Design the rear bracket that holds an adapter card in a full-height PCIe CEM chassis position and lets a network module slide in through it. Measure down from the flange's underside, back from the plate's outer face, and across from its component-side edge: the module's 76 x 15.07 mm envelope is centred 47.36 down and lies 0.25 to 15.32 across, its thumbscrew's axis is 88.86 down and 7.78 across, and the board's solder side lies 17.15 across, with 3.2 mm holes 5.86 and 96.36 down and 9.4 back, whose 5.6 mm screw heads go in from the component side. The next bracket is 20.32 mm away, and the next card's solder side is bare up to 6.98 back. A 30 N pull on the module brings 27.5 N outwards to the lower hole, with a share of a 0.29 N m tipping moment. Pushing the module home takes 92 N, 47.36 down and 12.53 across; that brings 49.8 N inwards to the upper hole and 42.2 N to the lower, with a share of a 0.46 N m tipping moment. Dry server rooms, 5,000 a year.

The module with 0.25 mm of play needs a 15.57 mm window, and that reaches the plate's component-side edge. No web is left there, so the rail is folded 1.65 mm outside the plate, 0.25 mm short of the next bracket. Its lip runs back 6.4 mm, just short of the screw heads, and steps down 0.75 mm for stiffness.

On the other side, one fold makes the lower lip and both tabs under the board. The tabs have drawn collars, which give M3 threads 1.86 mm long in 0.86 mm sheet.

The material is DC01 steel, formed in a progressive die and finished in black zinc. The window is milled after folding, since only 0.19 mm of flat remains beside the rail; its corners are R1.

The outward pull is light: 27.5 N / (4.4 x 0.86 mm²) = 7 MPa at the lower hole. The push home is heavier, yet 49.8 N / (4.4 x 0.86 mm²) = 13 MPa at the upper hole is light too. The tipping moments are not: in full, the pull's would put over 300 MPa on one tab and the push's 465 N mm / (7.4 x 0.86² / 6 mm³) = 510 MPa, both past yield, so the board must share them. A pull test at 30 N and a push test at 92 N have to confirm this.

CAD program (CadQuery, mm):

```python
"""Bracket."""

from math import cos, radians, sin
import cadquery as cq

BOARD_T = 1.57
KEY_X = 57.15
SCREW_X = 7.5
SCREW_YS = (8.5, 99)
MODULE_OVER = 11.5
MODULE_UNDER = 2
SLOT_Z = 3.05  # its middle plane above the board, as in the low SFF-TA-1002 right-angle socket; 2.26 stay free under its card
MODULE_H = MODULE_UNDER + BOARD_T + MODULE_OVER
MODULE_MIDDLE = BOARD_T + SLOT_Z + (MODULE_OVER - MODULE_UNDER) / 2
SHEET, BEND_R = 0.86, 0.6
BEND_OUT = BEND_R + SHEET
BRACKET_L, BRACKET_W = 120.02, 18.42  # the full CEM widths of plate and tongue, for the opening and slit in the chassis
BRACKET_FACE, BRACKET_TOP = KEY_X - 59.05, 104.86  # its place on the card
TONGUE_INSET, TONGUE_ROOT, TONGUE_R = 4.11, 112.75, 1.91
FLANGE_FROM, FLANGE_TO, FLANGE_L = 2.54, 21.59, 11.43
NECK_L = 3.94
SLOT_W, SLOT_OUT = 4.42, 5.08  # for the chassis screw
PIN_NOTCH_X, PIN_NOTCH_W, PIN_NOTCH_L = 12.45, 3.05, 4.19
LUG_FACE, LUG_W, LUG_L, LUG_R = 17.15, 7.4, 13.1, 1.27  # tapped lugs under the board
LUG_YS = [y - BRACKET_TOP for y in SCREW_YS]
LUG_HOLE_Z = SCREW_X - BRACKET_FACE
WINDOW_PLAY = 0.25
WINDOW_W = MODULE_H + 2 * WINDOW_PLAY
WINDOW_FROM = LUG_FACE - MODULE_MIDDLE - WINDOW_W / 2
WINDOW_START, WINDOW_L = 8.7, 83.8  # its lower end lets the module's thumbscrew through
WINDOW_R = 1  # left by the end mill
RAIL_OUT = 1.65  # the rail over the window stands proud of the plate, 0.25 short of the next bracket at the CEM pitch of 20.32
LIP_H, LIP_START, LIP_END, LIP_CHAMFER = 3.5, 6, 101.5, 1
RAIL_DEPTH, JOG, JOG_ANGLE = 6.4, 0.75, 30
BEND_MID = BEND_R + SHEET / 2
JOG_RAMP = (JOG - 2 * BEND_MID * (1 - cos(radians(JOG_ANGLE)))) / sin(radians(JOG_ANGLE))
JOG_TAIL = RAIL_DEPTH - LIP_H - 2 * BEND_MID * sin(radians(JOG_ANGLE)) - JOG_RAMP * cos(radians(JOG_ANGLE))
THREAD, COLLAR_H = 3, 1  # M3 through sheet and drawn collar, as on the CEM bracket; tightened to 0.4 N m
RELIEF_W, RELIEF_DEPTH = 1, 0.45
CORNER_R = 0.45
LUG_ROOT, SHOULDER_Y = LUG_FACE - BEND_R, TONGUE_INSET - TONGUE_ROOT
SILL_FROM, SILL_TO = LUG_YS[0] - LUG_W / 2, LUG_YS[1] + LUG_W / 2  # lugs and lower lip are one fold, without notches between
RELIEF_Y = SILL_FROM - RELIEF_W / 2


def around(centre, radius, angle):
    return (centre[0] + radius * cos(radians(angle)), centre[1] + radius * sin(radians(angle)))


def folded_leg(width, height, sheet=SHEET, radius=BEND_R):
    """A quarter bend and its leg: it leaves the sheet toward +x at x = 0 and rises to z = height."""
    outside = radius + sheet
    centre = (0, outside)
    return (
        cq.Workplane("XZ")
        .moveTo(0, 0)
        .threePointArc(around(centre, outside, -45), (outside, outside))
        .lineTo(outside, height)
        .lineTo(radius, height)
        .lineTo(radius, outside)
        .threePointArc(around(centre, radius, -45), (0, sheet))
        .close()
        .extrude(width / 2, both=True)
    )


def tip_edges(leg):
    return leg.faces(">Z").edges("|X")


middle, rail_root = (FLANGE_FROM + LUG_ROOT) / 2, BEND_OUT - RAIL_OUT

# centres of the two bends of the jog
knee = (0, LIP_H)
ankle = (2 * BEND_MID - JOG, RAIL_DEPTH - JOG_TAIL)
jog = (
    cq.Workplane("XZ")
    .moveTo(BEND_OUT, LIP_H)
    .threePointArc(around(knee, BEND_OUT, JOG_ANGLE / 2), around(knee, BEND_OUT, JOG_ANGLE))
    .lineTo(*around(ankle, BEND_R, 180 + JOG_ANGLE))
    .threePointArc(around(ankle, BEND_R, 180 + JOG_ANGLE / 2), (ankle[0] - BEND_R, ankle[1]))
    .lineTo(ankle[0] - BEND_R, RAIL_DEPTH)
    .lineTo(ankle[0] - BEND_OUT, RAIL_DEPTH)
    .lineTo(ankle[0] - BEND_OUT, ankle[1])
    .threePointArc(around(ankle, BEND_OUT, 180 + JOG_ANGLE / 2), around(ankle, BEND_OUT, 180 + JOG_ANGLE))
    .lineTo(*around(knee, BEND_R, JOG_ANGLE))
    .threePointArc(around(knee, BEND_R, JOG_ANGLE / 2), (BEND_R, LIP_H))
    .close()
    .extrude((LIP_END - LIP_START) / 2, both=True)
)
top_lip = tip_edges(folded_leg(LIP_END - LIP_START, LIP_H).union(jog)).chamfer(LIP_CHAMFER)

lug_hole = cq.Workplane("YZ", origin=(BEND_R, 0, LUG_HOLE_Z))
lug = (
    tip_edges(folded_leg(LUG_W, LUG_L))
    .fillet(LUG_R)
    .union(lug_hole.circle((THREAD + SHEET) / 2).extrude(SHEET + COLLAR_H))
    .cut(lug_hole.circle(THREAD / 2).extrude(SHEET + COLLAR_H))
)

ear = (  # the ear beyond the bend is flat
    cq.Workplane("XY")
    .box(SHEET, FLANGE_TO - LUG_ROOT, FLANGE_L - BEND_R - RELIEF_DEPTH, centered=False)
    .translate((BEND_R, LUG_ROOT - middle, BEND_OUT + RELIEF_DEPTH))
)
flange_face = cq.Workplane("YZ", origin=(BEND_R, 0, 0))
screw_slot = (
    flange_face.center(FLANGE_TO - middle, SHEET + SLOT_OUT)
    .slot2D(2 * (FLANGE_TO - BRACKET_W) + SLOT_W, SLOT_W)
    .extrude(SHEET)
)
pin_notch = (
    flange_face.center(PIN_NOTCH_X - middle, SHEET + FLANGE_L)
    .slot2D(2 * PIN_NOTCH_L, PIN_NOTCH_W, 90)
    .extrude(SHEET)
)
flange = (
    tip_edges(folded_leg(LUG_ROOT - FLANGE_FROM, FLANGE_L + SHEET).union(ear))
    .fillet(CORNER_R)
    .cut(screw_slot)
    .cut(pin_notch)
)

outline = [
    (TONGUE_INSET, -BRACKET_L),
    (BRACKET_W - TONGUE_INSET, -BRACKET_L),
    (BRACKET_W - TONGUE_INSET, -TONGUE_ROOT),
    (BRACKET_W, SHOULDER_Y),
    (BRACKET_W, SILL_FROM - RELIEF_W),
    (LUG_ROOT, SILL_FROM - RELIEF_W),
    (LUG_ROOT, -BEND_R),
    (FLANGE_FROM, -BEND_R),
    (FLANGE_FROM, -NECK_L),
    (FLANGE_FROM + NECK_L - LIP_START, -LIP_START),
    (rail_root, -LIP_START),
    (rail_root, -LIP_END),
    (0, -LIP_END),
    (0, SHOULDER_Y),
    (TONGUE_INSET, -TONGUE_ROOT),
]
plate = (
    cq.Sketch()
    .polygon(outline + outline[:1])
    .vertices("<Y")
    .fillet(TONGUE_R)
    .reset()
    .push([(LUG_ROOT + RELIEF_W / 2, RELIEF_Y)])
    .slot(2 * RELIEF_DEPTH, RELIEF_W, mode="s")
    .reset()
)
window = (
    cq.Workplane("XY")
    .box(WINDOW_W, WINDOW_L, SHEET, centered=False)
    .edges("|Z")
    .fillet(WINDOW_R)
    .translate((WINDOW_FROM, -WINDOW_START - WINDOW_L, 0))
)
bracket = (
    cq.Workplane("XY")
    .placeSketch(plate)
    .extrude(SHEET)
    .cut(window)
    .union(top_lip.rotate((0, 0, 0), (0, 0, 1), 180).translate((rail_root, -(LIP_START + LIP_END) / 2, 0)))
    .union(folded_leg(SILL_TO - SILL_FROM, LIP_H).translate((LUG_ROOT, (SILL_FROM + SILL_TO) / 2, 0)))
)
for y in LUG_YS:
    bracket = bracket.union(lug.translate((LUG_ROOT, y, 0)))
bracket = bracket.union(flange.rotate((0, 0, 0), (1, 1, 0), 180).translate((middle, -BEND_R, SHEET)))

result = bracket
```
